Eight greased bearing eyes on each palletizing robot must be closed at their outer end against cement dust, which makes 1,600 caps a year. Each eye has a 68 mm bore and four M5 threads on a 78 mm circle, at 45° to its axes; the outer ring of a taper roller bearing, or a shim on it, lies 13 mm under the eye's face and has to be held there against a thrust of up to 8 kN, touched only outside 65 mm diameter so that the rollers run free. Inside, a shaft's end and its 50 mm nut stand up to 3.5 mm proud of the face, and fitters need to press grease into the bearing from outside.

This is more than a lid, since it holds the bearing. A spigot 13 mm long enters the bore and bears on the outer ring with a narrow rim, 65 mm inside. At 8 kN the rim sees about 40 MPa, and each of the four M5 screws carries 2 kN. I make it of C45, turned from both sides and blackened.

Behind the rim the cap is hollow, 60 mm across and 4 mm beyond the eye's face, which clears the shaft's end by half a millimetre. With a flange of 90 × 10, 6 mm of steel remain over the hollow. An M6 thread through its middle takes a grease nipple, so grease arrives right in front of the bearing.

An O-ring groove round the spigot, 4 mm under the flange, keeps dust out even if the flange doesn't lie perfectly flat.

The part in CadQuery (millimetres):

```python
"""Pivot cap."""

import math
import cadquery as cq

CLEAR = {3: 3.4, 4: 4.5, 5: 5.5, 6: 6.6, 8: 9, 10: 11, 12: 13.5, 16: 17.5, 20: 22}
PLAY = 0.04


def polar(r, angle, about=(0, 0)):
    return about[0] + r * math.cos(math.radians(angle)), about[1] + r * math.sin(math.radians(angle))


def ring(count, r, start=0, about=(0, 0)):
    return [polar(r, start + 360 * k / count, about) for k in range(count)]


EYE_W = 60
EYE_BORE = [(68, 46), (65, 51.5), (62, 58.5), (56, EYE_W)]
CAP_D, CAP_T, CAP_SPIGOT, CAP_SCREWS = 90, 10, 13, ring(4, 39, 45)
CAP_RING = (65, 1.5)
RING_DEPTH = 4
CAP_RECESS = 4


def rod(d, low, high):
    return cq.Workplane("XY").workplane(offset=low).circle(d / 2).extrude(high - low)


def tube(outside, inside, low, high):
    return cq.Workplane("XY").workplane(offset=low).circle(outside / 2).circle(inside / 2).extrude(high - low)


def ring_groove(d, o_ring):
    """The room of an O-ring on a spigot of diameter d."""
    cord = o_ring[1]
    return tube(d + 2, d - 1.6 * cord, -RING_DEPTH - 0.7 * cord, -RING_DEPTH + 0.7 * cord)


d = EYE_BORE[0][0]
cap = (
    rod(d - PLAY, -CAP_SPIGOT, 0)
    .union(rod(CAP_D, 0, CAP_T))
    .faces("<Z or >Z").edges().chamfer(0.5)
    .cut(rod(EYE_BORE[1][0], -CAP_SPIGOT, -7))
    .cut(rod(d - 8, -7, CAP_RECESS))
    .cut(ring_groove(d, CAP_RING))
    .faces(">Z").workplane(origin=(0, 0, CAP_T)).hole(6)
    .faces(">Z").workplane(origin=(0, 0, CAP_T)).pushPoints(CAP_SCREWS).hole(CLEAR[5])
)

result = cap
```
